The rotor arm of a spraying drone folds by hand through 115°. This part ends the arm at the hinge. Its datum is the face that meets the fixed fork: x along the arm, y across.

- Hinge pin: 10 mm, at x = 12.5, y = -38. The fork's cheeks are 60.2 apart, with a 1 mm washer at each.
- The fork's face also stops the folded arm.
- A 6 mm lock pin, 17 from the hinge pin along x, must hold the arm open and folded. It enters 5, from either cheek.
- Arm tube: 50 outside, bonded, with a 5 mm dowel at x = 45 tilted 16° from the hinge axis. Opposite the dowel, in the same line, the arm switch's lead comes out through a grommet for a 5 mm hole. A clamp ring of 58 bore grips from x = 70 to 86.
- The latch rod, a 7 mm hexagon at y = 43.5, swings in sideways. It presses a pad 23 wide and 2 thick at x = 48 with 1.3 kN.
- A 23 mm cable bundle passes through.
- Lift moment at the datum: 310 N m.
- 1,600 a year, used either way up.

The hinge, stop, lock and latch must all agree with one face, so I mill the head from solid and cut face, knuckle and pin hole in a single set-up. I choose 7075-T6 because pin and lock holes take concentrated loads.

The body is a 58 mm round socket, bored 50.25 mm for the tube and its glue. At the dowel hole that ring has about 7,380 mm³, so even the full 310 N m gives only 42 MPa. A 3 mm slit at the mouth lets the clamp ring close it.

The knuckle is 58 mm high, which leaves 0.2 mm of play with the washers. Its radius is 12.5 mm, and a flat on it meets the fork at 115°. Lock holes of 6.3 mm, 7 mm deep, lie at 0° and 115° round the pin, on both faces because the head is used either way up.

On the other side a lug seats the pad behind a small lip, with an 8.5 mm slot for the rod. The cable opening is 40 mm, with a chamfered mouth.

The model, in build123d:

```python
"""Arm head. The face that meets the fork lies at x = 54 here, so every x is 54 more than in the brief."""

import math
from build123d import *

def sin(degrees):
    return math.sin(math.radians(degrees))


def cos(degrees):
    return math.cos(math.radians(degrees))


def tan(degrees):
    return math.tan(math.radians(degrees))


LEAD_IN = 0.6
DOWEL_D = 5
FOLD_LEAN = 16  # on each side one arm folds upward and one downward
FOLD = 115
TUBE_D = 50
TUBE_START = 58
NECK_D = 58
MATE_X = 54
KNUCKLE_R = 12.5
HINGE_D = 10
PIN_X, PIN_Y = MATE_X + KNUCKLE_R, -38
LOCK_R = 17
LOCK_HOLE = 6.3
LOCK_DEPTH = 7
LOCK_HOLES = [(PIN_X + LOCK_R * cos(turn), PIN_Y + LOCK_R * sin(turn)) for turn in (0, FOLD)]
LUG_ROOT = 6.5
MOUTH_CHAMFER = 1.2
TONGUE_END, LUG_START, LUG_END, HEAD_END = 92, 62, 104, 140
LUG_H, LUG_OUT, LUG_LIP, LUG_SLOT = 23, 52, 1.2, 8.5
HEAD_WAY_D, GLUE_GAP, HEAD_SLIT = 40, 0.25, (3, 24)
HEAD_DOWEL_X, PLUMB = 99, Vector(0, sin(FOLD_LEAN), cos(FOLD_LEAN))  # an upright hole: dowel above, the arm switch's lead below
ROD_Y = 43.5
ROD_HEX = 7
CAM_R = 10
LIP_Y = ROD_Y + CAM_R / 2
SHOE_T = 2
LOW = (Align.CENTER, Align.CENTER, Align.MIN)
X = Vector(1, 0, 0)
Z = Vector(0, 0, 1)


def pad(at, way, d, length, d_end=None, mode=Mode.ADD):
    """A round boss from a point along a way; tapered if d_end is given."""
    with Locations(Plane(origin=Vector(at), z_dir=Vector(way))):
        if d_end:
            Cone(d / 2, d_end / 2, length, align=LOW, mode=mode)
        else:
            Cylinder(d / 2, length, align=LOW, mode=mode)


def bore(at, way, d, depth, d_end=None):
    pad(at, way, d, depth, d_end, Mode.SUBTRACT)


def block(x, y, z, mode=Mode.ADD):
    """A box between limits."""
    with Locations((min(x), min(y), min(z))):
        Box(abs(x[1] - x[0]), abs(y[1] - y[0]), abs(z[1] - z[0]), align=Align.MIN, mode=mode)


def prism(sketch, plane, start, end, mode=Mode.ADD):
    extrude(plane.offset(start) * sketch, amount=end - start, dir=plane.z_dir, mode=mode)


def lug_section():
    """The head's round socket with the latch lug on +y."""
    with BuildSketch() as section:
        Circle(NECK_D / 2)
        Rectangle(LUG_OUT, LUG_H, align=(Align.MIN, Align.CENTER))
        fillet([v for v in section.vertices() if 0 < v.X < NECK_D / 2 - 0.1], LUG_ROOT)
        fillet(section.vertices().group_by(Axis.X)[-1], 2)
    return section.sketch


def fold_stop():
    """The ends of the flat on the knuckle that stops the fold."""
    flat = FOLD - 180
    start = Vector(PIN_X + KNUCKLE_R * cos(flat), PIN_Y + KNUCKLE_R * sin(flat))
    return start, (TONGUE_END, start.Y + (TONGUE_END - start.X) * tan(flat + 90))


def knuckle_plan():
    """The tongue from above: mating face, knuckle and stop."""
    start, end = fold_stop()
    with BuildSketch() as plan:
        with BuildLine():
            ThreePointArc((MATE_X, PIN_Y), (PIN_X, PIN_Y - KNUCKLE_R), start)
            Polyline(start, end, (TONGUE_END, 0), (MATE_X, 0), (MATE_X, PIN_Y))
        make_face()
    return plan.sketch


r, seat = NECK_D / 2, LUG_END - SHOE_T
with BuildPart() as head:
    pad((MATE_X, 0, 0), X, NECK_D, HEAD_END - MATE_X)
    prism(lug_section(), Plane.YZ, LUG_START, LUG_END + LUG_LIP)
    prism(knuckle_plan(), Plane.XY, -r, r)
    block((seat, HEAD_END), (0, LIP_Y), (-30, 30), Mode.SUBTRACT)  # the shoe's seat, behind a lip
    pad((seat, 0, 0), X, NECK_D, HEAD_END - seat)
    block((LUG_START, HEAD_END), (ROD_Y - ROD_HEX / 2, 60), (-LUG_SLOT / 2, LUG_SLOT / 2), Mode.SUBTRACT)
    bore((TUBE_START, 0, 0), X, TUBE_D + GLUE_GAP, HEAD_END)
    bore((HEAD_END - LEAD_IN, 0, 0), X, TUBE_D + GLUE_GAP, LEAD_IN, TUBE_D + GLUE_GAP + 2 * LEAD_IN)
    bore((MATE_X, 0, 0), X, HEAD_WAY_D, TUBE_START - MATE_X)
    bore((MATE_X, 0, 0), X, HEAD_WAY_D + 2 * MOUTH_CHAMFER, MOUTH_CHAMFER, HEAD_WAY_D)
    bore((PIN_X, PIN_Y, -r), Z, HINGE_D, NECK_D)
    for s in (1, -1):
        for x, y in LOCK_HOLES:
            bore((x, y, s * r), -s * Z, LOCK_HOLE, LOCK_DEPTH)
    bore(X * HEAD_DOWEL_X - PLUMB * (r + 1), PLUMB, DOWEL_D, NECK_D + 2)
    with BuildSketch(Plane.XY.offset(TUBE_D / 2 - 2)):
        with Locations((HEAD_END, 0)):
            SlotOverall(2 * HEAD_SLIT[1], HEAD_SLIT[0])
    extrude(amount=8, mode=Mode.SUBTRACT)

result = head.part
```
